Housing of a photoelectric sensor, 100,000 a year. Millimetres: y behind its front face, z above its bottom.
- Space: 12 wide, 23 deep, 37 tall.
- M3 screws from either side at y 2.8, z 2.8 and 28.2, 900 N each, into brass sleeves 8 long and 3.9 across.
- Copolyester window, 7.8 x 18 x 1, centred at z 15.5; emitter and receiver, behind it at z 10.4 and 18.9, kept apart.
- Optics and board: 8.3 wide, y 6.4 to 17.4, z 5.2 to 27.1. Two barrels with lenses reach forward from them to y 1.6: the emitter's, 6.4 square, locates the optics, and the receiver's, 6.2 square, slides between z 18 and 20.
- Two 2.6 shafts through the top, y 7.1 and 15.7, with 3.7 hubs and 0.8 O-rings under a cover at z 29.7. The rear one's lugs must stop after 100°. The front one turns in a 3.4 nut on the receiver, which rises to z 24.8. Lamp light passes up between them at y 11.5.
- Lead, pulled with 80 N, down and back at 45° through y 16.5, z 3.5, in a 5.6 bush, its 9.4 plug already fitted.
- IP67, -25 to 55 °C.

The lead arrives with a 9.4 mm plug that cannot pass its 5.4 mm seat. One side of the case is therefore open, and the case forms only half of the seat. 

It is injection moulded in PBT-GF30 round the brass sleeves. PBT is a polyester like the window, which is to be laser-welded on a 0.6 mm ledge; that pair needs a weld trial. A 0.8 mm wall between two light tunnels keeps emitter light out of the receiver.

The roof is 2.4 mm thick to hold both shaft seals. A 3.8 mm bore leaves 0.6 mm round each shaft and squeezes the 0.8 mm cord by 25%. Below the rear seal, two sectors stop the lugs after 100°.

The screw load needs longer sleeves than the brief's. At 8 mm they would end 1.4 mm inside plastic bosses, whose rims of π/4 x (4.5² - 3.8²) = 4.6 mm² would carry 900 N. That is about 200 MPa, and they would bed in. The sleeves' designer is therefore asked to make them 10.8 mm long, with square ends, and 4.5 mm across over the last 0.8 mm at each end, where they stand 0.2 mm proud of the case and meet the bracket themselves. Between these heads they stay 3.9 mm across, with a knurl to hold the plastic, and the case's bores follow their shape. Round a bracket's 3.4 mm screw hole, π/4 x (4.5² - 3.4²) = 6.8 mm² of brass then carries each screw at about 130 MPa, and behind the heads π/4 x (3.9² - 3²) = 4.9 mm² does so at about 185 MPa; half-hard free-cutting brass yields at about 310 MPa. Plain 3.9 mm ends would have only π/4 x (3.9² - 3.4²) = 2.9 mm² round that hole, at about 315 MPa. Until the sleeves are changed, the screw load is not met, and the case's mould must wait for them.

The model, in CadQuery:

```python
"""Case."""

from math import radians, sin, sqrt, tan
import cadquery as cq

WIDTH, DEPTH, HEIGHT = 10.4, 20, 31
WALL = 1
THIN = 0.8
DRAFT = 0.5
PLAY = 0.1
BOND = 0.1
CORNER_R, EDGE_R, SLOPE = 2.8, 0.5, 7
SIDE, MID = WIDTH / 2, HEIGHT / 2
INNER, SEAM = SIDE - WALL, SIDE - THIN
MOUNT_PITCH = 25.4
MOUNTS = [(CORNER_R, MID + way * MOUNT_PITCH / 2) for way in (-1, 1)]
BAND_W, BAND_DEEP, BAND_END, BAND_H = 8.6, 0.1, 2.9, 4
NOTCH_W, NOTCH_L, NOTCH_DEEP = 2.1, 1, 0.4
POCKETS, POCKET_PITCH, POCKET_ROWS, POCKET_W, POCKET_H, POCKET_DEEP = 7, 1, 24.2, 0.5, 0.8, 0.4
WINDOW_W, WINDOW_H, WINDOW_R, LEDGE = 7.8, 18, 0.9, 0.6
COVER_Y, COVER_JOG, COVER_TOP, JOG_Z = 5.2, 0.5, 29.1, 5
ROOM_Y, ROOM_TOP = 6.3, 27.3
SLEEVE_D = 3.9
SLEEVE_L = 10.8  # 0.2 proud of the case on each side
SLEEVE_HEAD_D, SLEEVE_HEAD_L = 4.5, 0.8
LEAD_IN = 0.15
TOP_W, TOP_FRONT, TOP_BACK, TOP_R = 8.4, 4.8, 19.1, 1.5
TOP_T = 1.3
DECK = HEIGHT - TOP_T
DOME_Y = 11.5
DOME_W = 7.8
DOME_L = 3.8
ADJUSTER_Y = 7.1
SELECTOR_Y = 15.7
SELECTOR_TURN = 50
GLAND_BORE = 3.8
GLAND_W = 1.1
HUB_H = 0.5
STEM_D = 2
LUG_W = 1.2
SEAT_DEEP = GLAND_W + HUB_H
EMITTER_Z = 10.4
TUNNEL_W = WINDOW_W - 2 * LEDGE
TUNNELS = [(EMITTER_Z - TUNNEL_W / 2, EMITTER_Z + TUNNEL_W / 2), (EMITTER_Z + TUNNEL_W / 2 + THIN, MID + WINDOW_H / 2 - LEDGE)]
BUSH_SEAT = 5.4
TONGUE_W = 7.2
EXIT = cq.Plane(origin=(0, DEPTH - SLOPE / 2, SLOPE / 2), xDir=(1, 0, 0), normal=(0, 1, -1))


def front(y):
    """The plane y behind the front face, looking forward."""
    return cq.Workplane("XZ", origin=(0, y, 0))


def turned(*points):
    """A solid of revolution about Z through (diameter, z) points."""
    profile = cq.Workplane("XZ").polyline([(d / 2, z) for d, z in points]).close()
    return profile.revolve(360, (0, 0, 0), (0, 1, 0))


def cover_rebate():
    """The seam steps back round both threaded sleeves."""
    back = COVER_Y + COVER_JOG
    return (
        cq.Workplane("YZ", origin=(SEAM, 0, 0))
        .polyline([
            (back, 0), (DEPTH - SLOPE, 0), (DEPTH, SLOPE), (DEPTH, COVER_TOP), (back, COVER_TOP),
            (back, HEIGHT - JOG_Z + COVER_JOG), (COVER_Y, HEIGHT - JOG_Z - COVER_JOG),
            (COVER_Y, JOG_Z + COVER_JOG), (back, JOG_Z - COVER_JOG),
        ])
        .close()
        .offset2D(BOND, "intersection")
        .extrude(WALL)
        .faces(">Z").edges("<Y").fillet(EDGE_R + BOND)
    )


def room():
    """The inside of the case, open to the side cover."""
    cut = SLOPE + WALL * (sqrt(2) - 1)
    points = [(ROOM_Y, WALL), (DEPTH - cut, WALL), (DEPTH - WALL, cut), (DEPTH - WALL, ROOM_TOP), (ROOM_Y, ROOM_TOP)]
    outline = cq.Sketch().polygon(points + points[:1]).vertices().fillet(EDGE_R)
    return cq.Workplane("YZ", origin=(SEAM, 0, 0)).placeSketch(outline).extrude(-SEAM - INNER, taper=DRAFT)


def tongue(gap=0.0, past=0.0):
    """The part of the sloping wall that belongs to the side cover and shuts on the bush."""
    half = TONGUE_W / 2 + gap
    return (
        cq.Workplane(EXIT)
        .workplane(offset=past)
        .polyline([(0, PLAY - half), (SEAM, -half), (SEAM, half), (0, half - PLAY)])
        .close()
        .extrude(-WALL - PLAY - 2 * past)
    )


def sleeve_bore():
    """The room that a threaded sleeve and its two heads take up in the plastic."""
    neck = SLEEVE_L / 2 - SLEEVE_HEAD_L
    half = [(SLEEVE_D, neck), (SLEEVE_HEAD_D, neck), (SLEEVE_HEAD_D, SLEEVE_L / 2), (0, SLEEVE_L / 2)]
    return turned(*[(d, -z) for d, z in reversed(half)], *half).rotate((0, 0, 0), (0, 1, 0), 90)


def screw_way():
    """The adjuster's gland, which goes on down into the upper tunnel as room for the nut."""
    foot = TUNNELS[1][1] - WALL - DECK
    return turned(
        (0, foot), (GLAND_BORE, foot), (GLAND_BORE, -LEAD_IN), (GLAND_BORE + 2 * LEAD_IN, 0), (0, 0)
    ).translate((0, ADJUSTER_Y, DECK))


def selector_seat():
    """The selector's gland, with the way for its stem."""
    stem = STEM_D + 2 * PLAY
    return turned(
        (0, -3 * WALL), (stem, -3 * WALL), (stem, -SEAT_DEEP), (GLAND_BORE, -SEAT_DEEP),
        (GLAND_BORE, -LEAD_IN), (GLAND_BORE + 2 * LEAD_IN, 0), (0, 0)
    ).translate((0, SELECTOR_Y, DECK))


# side outline, drawn past the back face, which is then cut to its draft
case = (
    cq.Workplane("YZ", origin=(-SIDE, 0, 0))
    .polyline([(0, 0), (DEPTH - SLOPE, 0), (DEPTH + WALL, SLOPE + WALL), (DEPTH + WALL, HEIGHT), (0, HEIGHT)])
    .close()
    .extrude(WIDTH)
    .faces("<Y").edges("|X").fillet(CORNER_R)
)
lean = tan(radians(DRAFT))
case = case.cut(
    cq.Workplane("XY")
    .polyline([
        (-WIDTH, DEPTH - (WIDTH + SIDE) * lean), (WIDTH, DEPTH + (WIDTH - SIDE) * lean),
        (WIDTH, 2 * DEPTH), (-WIDTH, 2 * DEPTH),
    ])
    .close()
    .extrude(2 * HEIGHT)
)
right = case.faces(">X").edges().filter(lambda e: e.Center().y < DEPTH - SLOPE)
case = case.faces("<X").edges().add(right).fillet(EDGE_R)

# bores, moulded round the threaded sleeves, whose heads carry the screw load to the bracket
for y, z in MOUNTS:
    case = case.cut(sleeve_bore().translate((0, y, z)))

# sunk bands round the front corners, with their notches and pockets
core = (
    cq.Workplane("XY", origin=(0, BAND_DEEP, MID))
    .box(WIDTH, DEPTH, HEIGHT - 2 * BAND_DEEP, centered=(True, False, True))
    .faces("<Y").edges("|X").fillet(CORNER_R - BAND_DEEP)
)
bands = (
    cq.Workplane("XY")
    .pushPoints([(0, BAND_END / 2, z) for z in (BAND_H / 2, HEIGHT - BAND_H / 2)])
    .box(BAND_W, BAND_END, BAND_H)
    .cut(core)
)
notches = (
    cq.Workplane("XY")
    .pushPoints([(way * (BAND_W - NOTCH_W) / 2, BAND_END + NOTCH_L / 2, z) for way in (-1, 1) for z in (0, HEIGHT)])
    .box(NOTCH_W, NOTCH_L, 2 * NOTCH_DEEP)
)
pockets = (
    front(0)
    .center(0, MID)
    .rarray(POCKET_PITCH, POCKET_ROWS, POCKETS, 2)
    .rect(POCKET_W, POCKET_H)
    .extrude(-POCKET_DEEP)
)
case = case.cut(bands).cut(notches).cut(pockets)

# rebate for the side cover
case = case.cut(cover_rebate())

# room and cable seat
case = case.cut(room()).cut(tongue(BOND, 2 * PLAY))
case = case.cut(cq.Workplane(EXIT).cylinder(3 * WALL, BUSH_SEAT / 2))

# window seat, and two lens tunnels with a light-tight wall between them
case = case.cut(
    front(0)
    .center(0, MID)
    .rect(WINDOW_W + 2 * BOND, WINDOW_H + 2 * BOND)
    .extrude(-WALL)
    .edges("|Y").fillet(WINDOW_R + BOND)
)
for foot, top in TUNNELS:
    mouth = cq.Sketch().rect(TUNNEL_W, top - foot).vertices().fillet(EDGE_R)
    case = case.cut(
        cq.Workplane("XZ", origin=(0, WALL, (foot + top) / 2)).placeSketch(mouth).extrude(-ROOM_Y, taper=DRAFT)
    )

# seat of the indicator cover
case = case.cut(
    cq.Workplane("XY", origin=(0, (TOP_FRONT + TOP_BACK) / 2, DECK))
    .rect(TOP_W + 2 * BOND, TOP_BACK - TOP_FRONT + 2 * BOND)
    .extrude(TOP_T)
    .edges("|Z").fillet(TOP_R + BOND)
)

# lamp opening, O-ring glands with their lead-ins, and the selector's stop sectors
case = case.cut(
    cq.Workplane("XY", origin=(0, DOME_Y, DECK))
    .slot2D(DOME_W - 2 * WALL, DOME_L - 2 * WALL)
    .extrude(-3 * WALL, taper=DRAFT)
)
case = case.cut(screw_way()).cut(selector_seat())
apex = -LUG_W / 2 / sin(radians(SELECTOR_TURN))
spread = (SIDE - apex) * tan(radians(SELECTOR_TURN))
sector = cq.Workplane("XY").polyline([(apex, 0), (SIDE, -spread), (SIDE, spread)]).close().extrude(-3 * WALL)
sectors = sector.union(sector.rotate((0, 0, 0), (0, 0, 1), 180))
stops = cq.Workplane("XY").circle(GLAND_BORE / 2).extrude(-3 * WALL).intersect(sectors)
case = case.cut(stops.translate((0, SELECTOR_Y, DECK)))

result = case
```
